A wooden arm, 18 mm thick, carries the lid of a drinks cabinet and swings on a steel pin. The bush goes in the arm.

1. The hole through the arm is 20 mm across.
2. The pin is 8 mm thick and does not turn.
3. Steel cheeks stand 22 mm apart, one on each side of the arm. Springs press them together with 330 N.
4. The cheeks must rub on the bush, never on the wood, and brake the lid with 1 to 1.5 N m.
5. The brake must work dry and evenly for years indoors.
6. The bush must stay fixed in the arm.
7. Number: 1,500 a year.

Bearing and brake in one piece call for a plastic that slides dry without sticking: acetal, turned from bar. At 22 mm long the bush stands 2 mm proud of the arm on each side, so the cheeks never reach the wood.

The outside is 20.1 mm over its knurl, a press fit in the 20 mm hole, with 0.5 mm chamfers to lead it in. The knurl, which is not drawn, grips the wood and helps to keep the brake from turning the bush in the arm as the plastic slackens with the years. Pressing closes the bore a little, so it is made 8.1 mm and still turns freely on the pin.

The mouths of the bore are sunk to 12 mm across. Only the outer part of each end rubs, at a mean radius of 7.8 mm, which gives more torque for the same force. With a friction coefficient of about 0.25, two faces give 2 × 0.25 × 330 N × 7.8 mm = 1.3 N m; the coefficient is to be tested. The pressure is 330 / 173 = 1.9 MPa, which is low for acetal.

The model, in FreeCAD:

```python
"""Hinge bush. Its mouths are sunk, so that only the outer rings of its ends rub"""

import FreeCAD as App
import Part
from FreeCAD import Vector

HUB_D, HUB_L, HUB_TIGHT, HUB_MOUTH, HUB_LEAD = 20, 22, 0.1, 12, 0.5  # the bush, knurled and pressed into the arm; the knurl is not drawn
HUB_BORE = 8.1  # pressing in closes it a little, and it still runs free on the pin


bottom = Vector(0, 0, -HUB_L / 2)
top = Vector(0, 0, HUB_L / 2)

bush = Part.makeCylinder((HUB_D + HUB_TIGHT) / 2, HUB_L, bottom)
bush = bush.makeChamfer(HUB_LEAD, [e for e in bush.Edges if e.isClosed()])
bush = bush.cut(Part.makeCylinder(HUB_BORE / 2, HUB_L, bottom))

# 90 degree countersinks, as deep as their radius
for end, inward in ((top, Vector(0, 0, -1)), (bottom, Vector(0, 0, 1))):
    bush = bush.cut(Part.makeCone(HUB_MOUTH / 2, 0, HUB_MOUTH / 2, end, inward))

result = bush.removeSplitter()
Part.show(result)
```
